The powder spreader's beam runs on a rail behind the printer's oven. Its front end needs a second support, which rides on a fixed bar, carries that end's weight and keeps it from lifting.

The datum is the deck's top, under the bar's centre line. The bar is 8 mm wide and stands from 4 to 19 mm up. A polyimide pad, 8 mm across and 2 mm thick with a 3.54 mm stem, slides on it. The beam's underside is at 30 mm, less a 1 mm peel shim. Two M4 × 16 countersunk screws come down through the 8 mm beam, 12 mm apart across the travel.

A fence stands 13 mm behind the centre line, the beam's end cap 13 mm in front. Travel is 178 mm each way, and posts stand 186.5 mm from the middle.

Beam and roller weigh about 1.2 kg, half of it here: 6 N. The steel beam reaches 311 mm from its carriage and warms by 150 K. No grease at 175 °C. 1,500 a year.

Held from above and below but free sideways: that calls for a block with a window round the bar. It is milled from 6061 and left bare.

- **Window:** 20 mm wide, which leaves 6 mm on each side of the bar. The beam grows by at most 311 × 17e-6 × 150 = 0.8 mm, not in step with the deck under the bar, and a close-fitting window would bind.
- **Roof and sill:** the roof is at 21 mm and rests on the 2 mm pad. The sill is 0.25 mm under the bar, so the roller can hardly lift when it meets a ridge of powder.
- **Outside:** 24 mm across the travel, 1 mm clear of fence and cap. Along the travel it is 14 mm: 178 + 7 = 185 mm, 1.5 mm short of the posts. It stands from 1 to 29 mm above the deck.
- **Holes:** a 3.5 mm bore grips the pad's stem. The two M4 screws hold in 7 mm of thread and end 1 mm above the window.

CAD program (CadQuery, mm):

```python
"""Guide shoe. It rides on its pad; the window is wide, so that the beam can grow with heat, and its sill keeps the roller from lifting."""

import cadquery as cq

ROLLER_SHIM_T = 1
SHOE_PITCH = 12
BEAM_Z = (30, 38)
GUIDE_Z = (4, 19)
SHOE_PAD_T = 2
SHOE_PAD_STEM = 3.5
SHOE_PLAY = 0.25
PLATE_SCREW_D = 4

bottom, top = 1, BEAM_Z[0] - ROLLER_SHIM_T
sill, lintel = GUIDE_Z[0] - SHOE_PLAY, GUIDE_Z[1] + SHOE_PAD_T

window = (
    cq.Workplane("XY", origin=(0, 0, sill))
    .box(20, 20, lintel - sill, centered=(True, True, False))
    .edges("|X")
    .fillet(1.8)
)

shoe = (
    cq.Workplane("XY", origin=(0, 0, bottom))
    .box(14, 24, top - bottom, centered=(True, True, False))
    .cut(window)
)

# Holes through the top, into the window: one for the pad's stem, two for the M4 screws
shoe = (
    shoe.faces(">Z")
    .workplane(origin=(0, 0, 0))
    .hole(SHOE_PAD_STEM, top - GUIDE_Z[1])
    .faces(">Z")
    .workplane(origin=(0, 0, 0))
    .pushPoints([(0, -SHOE_PITCH / 2), (0, SHOE_PITCH / 2)])
    .hole(PLATE_SCREW_D, top - GUIDE_Z[1])
)

result = shoe
```
